Upright plate of a laser cutter's carriage. It rides on a beam and carries the head's vertical axis.

- Datum: carriage centre for x, floor for z.
- Back: two guide blocks at x = ±60, z = 775, each M6 on 35 x 35; a 16 mm deck butts on at z = 914, with M6 at x = ±30, ±90 and 6 mm dowels at ±75.
- Front: two 15 mm rails, 300 long, at x = ±60, middle z = 873, M4 at 60, needing an exact side datum; screw bearings, M6 at x = ±23, z = 745, 981, 994; end stops, M6 at x = ±72, z = 711, 1033; M12 x 1 switches at x = 90, z = 935, 1035.
- Top, z = 1055: motor mount, M6 at x = ±45.
- Sides, x = ±108: cheeks, M5 at z = 735, 850, 1000.
- Oil distributor behind: M4 at x = -88, z = 938, 1042.
- Peak screw thrust 2,150 N, 25 mm ahead of the plate.
- Light; 200 a year.

Everything on the vertical axis takes its alignment from this plate, so it is one flat piece, milled from 6061-T6 in two set-ups and anodised. It measures 216 x 355 x 16 mm and ends 11 mm below the lower stops' screws.

The thickness suits the screws. Heads to the guide blocks and deck sink 6.5 mm into the front, clear of the moving slide, with 9.5 mm left beneath them. The edges can take M5 and M6 threads. The screw's thrust bends the plate with 2,150 x 33 / 6,740 = 11 MPa across the row of deck screws, its weakest section.

Four 6 mm pins, at x = ±49.5 and z = 735 and 1010, give the rails their side datum. They need only reamed holes, where a shoulder would mean milling down the whole face. Holes for the deck's dowels are reamed 0.03 mm over size. Edge holes are drilled in a jig.

The model, in build123d:

```python
"""Carriage front."""

from build123d import *

HG25 = dict(w=23, h=22, m=6, sink=9, pitch=60, bw=48, bh=36, bl=84, holes=35, bm=6, deep=8)
HG15 = dict(w=15, h=15, m=4, sink=5.3, pitch=60, bw=34, bh=28, bl=61, holes=26, bm=4, deep=5)
Z_RAIL = (300, 5)
BEAM_Z = (720, 870)
BEAM_Y = 80
FRONT_RAIL_Z = 775
X_BLOCKS = (-60, 60)
METER = (24, 70, 22)
METER_AT = {"beam": (-560, 766), "carriage": (-88, 990), "mast": (-50, 1085)}
CARRIAGE_X = 108
PLATE_T = 16
FRONT_PLATE_Z = (700, 1055)
PLATE_BACK, DECK_Z = -BEAM_Y - HG25["bh"], BEAM_Z[1] + HG25["bh"]
PLATE_FACE = PLATE_BACK - PLATE_T
DECK_SCREW_X = (-90, -30, 30, 90)
DECK_DOWEL_X = (-75, 75)
CHEEK_SCREWS = [(PLATE_BACK - PLATE_T / 2, z) for z in (735, 850, 1000)] + [(y, DECK_Z + PLATE_T / 2) for y in (-85, 135, 210)]
Z_RAIL_X = 60
Z_RAIL_MID = 873
Z_SWITCHES = [(90, 935), (90, 1035)]
Z_STOP_X = 72
Z_STOP_Z = (711, 1033)
Z_DATUM_Z = (735, 1010)
FIXED_END_Z = (975, 1000)
FREE_END_Z = (735, 755)
SUPPORT_SCREW = 23
MOUNT_SCREW_X = 45
EAR = 17
PITCH = {3: 0.5, 4: 0.7, 5: 0.8, 6: 1, 8: 1.25, 10: 1.5, 12: 1, 20: 2.5}
CLEAR = {3: 3.4, 4: 4.5, 5: 5.5, 6: 6.6, 8: 9, 10: 11}
SINK = {4: 7.5, 5: 9.5, 6: 11.5, 8: 14}
DOWEL_FIT = 0.03
X, Y, Z = Vector(1, 0, 0), Vector(0, 1, 0), Vector(0, 0, 1)
CUT = Mode.SUBTRACT
BOTH = (1, -1)


def block(x0, x1, y0, y1, z0, z1, mode=Mode.ADD):
    with Locations(((x0 + x1) / 2, (y0 + y1) / 2, (z0 + z1) / 2)):
        Box(abs(x1 - x0), abs(y1 - y0), abs(z1 - z0), mode=mode)


def rounds(points, way, d, length, mode=Mode.ADD):
    with Locations(*[Plane(p, z_dir=way).location for p in points]):
        Cylinder(d / 2, length, align=(Align.CENTER, Align.CENTER, Align.MIN), mode=mode)


def holes(points, way, d, depth):
    rounds(points, way, d, depth, CUT)


def blind_threads(points, way, m, depth):
    holes(points, way, m, depth)
    holes(points, way, m - PITCH[m] + (0.05 if m == 8 else 0), depth + 3 * PITCH[m])


def counterbores(points, way, m, depth, sink):
    holes(points, way, CLEAR[m], depth)
    holes(points, way, SINK[m], sink)


def row(count, pitch):
    return [(k - (count - 1) / 2) * pitch for k in range(count)]


def four(u, v, at=(0, 0)):
    return [(at[0] + a * u, at[1] + b * v) for a in BOTH for b in BOTH]


def on_x(x, points):
    return [(x, y, z) for y, z in points]


def on_y(y, points):
    return [(x, y, z) for x, z in points]


def on_z(z, points):
    return [(x, y, z) for x, y in points]


def rail_holes(guide, rail):
    return row(rail[1], guide["pitch"])


def block_holes(guide, middles):
    return [p for m in middles for p in four(guide["holes"] / 2, guide["holes"] / 2, m)]


def ear_holes(size, at=(0, 0)):
    return [(at[0], at[1] + s * (size[1] / 2 + EAR)) for s in BOTH]


FRONT_BLOCK_HOLES = block_holes(HG25, [(x, FRONT_RAIL_Z) for x in X_BLOCKS])
Z_RAIL_HOLES = [(s * Z_RAIL_X, Z_RAIL_MID + z) for s in BOTH for z in rail_holes(HG15, Z_RAIL)]
SUPPORT_HOLES = [(s * SUPPORT_SCREW, z) for s in BOTH for z in (FIXED_END_Z[0] + 6, FIXED_END_Z[1] - 6, sum(FREE_END_Z) / 2)]
Z_STOPS = [(s * Z_STOP_X, z) for z in Z_STOP_Z for s in BOTH]  # each meets the end of a guide block
Z_DATUMS = [(s * (Z_RAIL_X - HG15["w"] / 2 - 3), z) for s in BOTH for z in Z_DATUM_Z]  # 6 mm pins, which the rails are pushed against
MOUNT_HOLES = [(s * MOUNT_SCREW_X, PLATE_BACK - PLATE_T / 2) for s in BOTH]
DECK_HOLES, DECK_DOWELS = ([(x, DECK_Z + PLATE_T / 2) for x in xs] for xs in (DECK_SCREW_X, DECK_DOWEL_X))

with BuildPart() as p:
    block(-CARRIAGE_X, CARRIAGE_X, PLATE_FACE, PLATE_BACK, *FRONT_PLATE_Z)
    counterbores(on_y(PLATE_FACE, FRONT_BLOCK_HOLES + DECK_HOLES), Y, 6, PLATE_T, 6.5)
    holes(on_y(PLATE_FACE, DECK_DOWELS), Y, 6 + DOWEL_FIT, PLATE_T)
    holes(on_y(PLATE_FACE, Z_DATUMS), Y, 6 - DOWEL_FIT, PLATE_T)
    holes(on_y(PLATE_FACE, Z_RAIL_HOLES + ear_holes(METER, METER_AT["carriage"])), Y, 4, PLATE_T)
    holes(on_y(PLATE_FACE, SUPPORT_HOLES + Z_STOPS), Y, 6, PLATE_T)
    holes(on_y(PLATE_FACE, Z_SWITCHES), Y, 12, PLATE_T)
    blind_threads(on_z(FRONT_PLATE_Z[1], MOUNT_HOLES), -Z, 6, 16)
    for s in BOTH:
        blind_threads(on_x(s * CARRIAGE_X, CHEEK_SCREWS[:3]), X * -s, 5, 13)

result = p.part
```
